Two parallel shafts in a robot's wrist, 82 mm apart, must turn at equal speed in opposite senses. One gear design goes on both. Start measuring at the outer face of each shaft's last bearing.

- Shaft: Ø12, ending at 26.5 mm with an M5 thread; key 4 × 4 × 10 centred at 9, 1.5 mm proud.
- The bearing is a 6001, and only its inner ring may be touched. A circlip with a Ø23.5 opening lies in front of it up to 1.3 mm.
- The housing's Ø28 bore reaches 7 mm; four screw heads on Ø50 reach 12 mm.
- A pocket leaves 46 mm round each axis, and a cover closes it at 36 mm.
- 18 N m at the motor's peak, about 2,400 rpm, greased.
- 600 a year.

Equal speeds at 82 mm give two equal gears: 41 teeth of module 2, with tips at Ø86 inside the 92 mm pocket.

The screw heads decide where the teeth can be. They start at 13 mm, 1 mm beyond the heads, and are 14 mm wide. The load is only 18/0.041 = 439 N, so that is plenty.

A stepped hub bridges the distance to the bearing. Its first 3 mm are Ø19, pass through the circlip and press on the inner ring. It then grows to Ø26, which still turns freely in the Ø28 bore and gives the key 5.2 mm of metal above it. The gear ends at 27 mm, half a millimetre past the shaft, so a washer and M5 screw clamp it against the bearing.

I use 16MnCr5: turned, broached, hobbed and case-hardened, with a ground bore so that the teeth run true.

The model, in FreeCAD:

```python
"""Wrist spur gear. z runs outward along the shaft; the bearing's outer face, from which the brief measures, is at z = 61."""

import math
import FreeCAD as App
import Part
from FreeCAD import Vector

ORIGIN, AXIS = Vector(0, 0, 0), Vector(0, 0, 1)

module, teeth, start, end = 2, 41, 74, 88
play = 0.05  # how much each tooth is thinned
shaft = 12
key_width, key_height, key_sunk = 4, 4, 2.5  # DIN 6885 A, by shaft
low = 61
edge = 0.5


def polar(radius, angle, z=0):
    return Vector(radius * math.cos(math.radians(angle)), radius * math.sin(math.radians(angle)), z)


def tooth_angle(module, teeth, radius, play):
    """Half the angle, in radians, that a 20 degree involute tooth takes up at that radius."""
    base = module * teeth / 2 * math.cos(math.radians(20))
    involute = lambda angle: math.tan(angle) - angle
    return (math.pi / 2 - play / module) / teeth + involute(math.radians(20)) - involute(math.acos(min(base / radius, 1)))


def tooth_gaps():
    """Gaps between involute spur teeth, the first tooth on +x."""
    pitch = module * teeth / 2
    radii = [pitch + module * h for h in (-1.25, 0, 1.1)]
    flank = [(r, math.degrees(tooth_angle(module, teeth, r, play))) for r in radii]
    left = [polar(r, a, start) for r, a in flank]
    right = [polar(r, 360 / teeth - a, start) for r, a in flank]
    outline = Part.Wire([
        Part.Arc(*left).toShape(),
        Part.Arc(left[2], polar(radii[2], 180 / teeth, start), right[2]).toShape(),
        Part.Arc(*right[::-1]).toShape(),
        Part.LineSegment(right[0], left[0]).toShape(),
    ])
    gap = Part.Face(outline).extrude(Vector(0, 0, end - start))
    return [gap.rotated(ORIGIN, AXIS, 360 * k / teeth) for k in range(teeth)]


# Half section of the turned blank, with its square outside corners chamfered
bore = shaft / 2
profile = [
    (9.5 - edge, low), (9.5, low + edge),
    (9.5, 64),
    (13 - edge, 64), (13, 64 + edge),
    (13, start),
    (43 - edge, start), (43, start + edge),
    (43, end - edge), (43 - edge, end),
    (bore + edge, end), (bore, end - edge),
    (bore, low + edge), (bore + edge, low),
]
points = [Vector(r, 0, z) for r, z in profile]
blank = Part.Face(Part.makePolygon(points + points[:1])).revolve(ORIGIN, AXIS, 360)
blank = blank.rotated(ORIGIN, AXIS, 180 / teeth)  # puts the seam in a tooth gap, so no tooth tip is split

keyway_top = shaft / 2 + key_height - key_sunk + 0.3
keyway = Part.makeBox(keyway_top, key_width, end - low, Vector(0, -key_width / 2, low))

result = blank.cut(tooth_gaps()).cut(keyway)
Part.show(result)
```
